- Lets air into a drone's pesticide tank as it empties, and keeps the liquid in.
- Sits in a 14 mm hole in the flat top of the lid, which is 2.5 mm thick there; pushed in from outside.
- Carries a bought rubber umbrella valve: 9.4 mm disc, stem 2.4 mm thick with a 3.4 mm bead, made for a wall of 2.5 mm. The disc must close the air holes from inside.
- Air flow: up to 16 L/min.
- Pulled out for cleaning by a gloved hand, without tools.
- Sloshing liquid, wettable powder, sun.
- One per aircraft, 3,000 a year.

The plug has to snap in, seal and come out again by hand, so it must be soft. I mould it in TPE, in one piece with its handle.

The neck is 14.5 mm and presses against the 14 mm hole. Below the lid a barb of 15.4 mm catches 0.7 mm all round, then tapers to lead in. A 3 mm thick flap lies on the lid, with an 18 x 14 mm window at one end as a pull loop and a ribbed tail at the other.

The valve hangs under a roof 2.5 mm thick, in a bore that narrows from 10.4 to 10 mm and leaves 0.3 mm round its disc. Four 1.8 mm holes round its stem have 10 mm² together. The gap round the disc is tighter, with 9 mm². At 16 L/min the air passes the holes at 26 m/s and the gap at 29 m/s, which costs about 0.4 and 0.5 kPa, together 0.9 kPa before losses, so the tank won't be sucked in. The disc covers the holes and closes when liquid pushes up.

The part in CadQuery (millimetres):

```python
"""Vent plug. The red breather, with its pull loop and tail; a barb holds it in the lid, and a valve under its four holes lets air in only."""

import cadquery as cq

DRAFT = 1
SKIN = 2.5
VENT_D = 14
VENT_ROOF = 6

r = VENT_D / 2

plate = (
    cq.Workplane("XY")
    .polyline([(-42, -5), (-10, -15), (36, -12), (36, 12), (-10, 15), (-42, 5)])
    .close()
    .extrude(3)
    .edges("|Z")
    .fillet(4)
)
loop = cq.Workplane("XY").center(22, 0).slot2D(18, 14).extrude(3)

barb = (
    cq.Workplane("XZ")
    .polyline([(0, 0), (r + 0.25, 0), (r + 0.2, -SKIN), (r + 0.7, -SKIN - 0.5), (r - 0.3, -6), (0, -6)])
    .close()
    .revolve(360, (0, 0, 0), (0, 1, 0))
)

cap = cq.Workplane("XY", origin=(0, 0, 3)).circle(16 / 2).extrude(VENT_ROOF + 2.5 - 3, taper=8)
rib = cq.Workplane("XY", origin=(-21, 0, 3)).rect(30, 2.6).extrude(5, taper=DRAFT)

bore = cq.Workplane("XY", origin=(0, 0, -6)).circle(10.4 / 2).extrude(VENT_ROOF + 6, taper=DRAFT)
stem_hole = cq.Workplane("XY", origin=(0, 0, VENT_ROOF)).circle(2.4 / 2).extrude(10 - VENT_ROOF)
vents = (
    cq.Workplane("XY", origin=(0, 0, VENT_ROOF))
    .polarArray(3.2, 45, 360, 4)
    .circle(1.8 / 2)
    .extrude(10 - VENT_ROOF)
)

result = (
    plate.cut(loop)
    .union(barb)
    .union(cap)
    .union(rib)
    .cut(bore)
    .cut(stem_hole)
    .cut(vents)
)
```
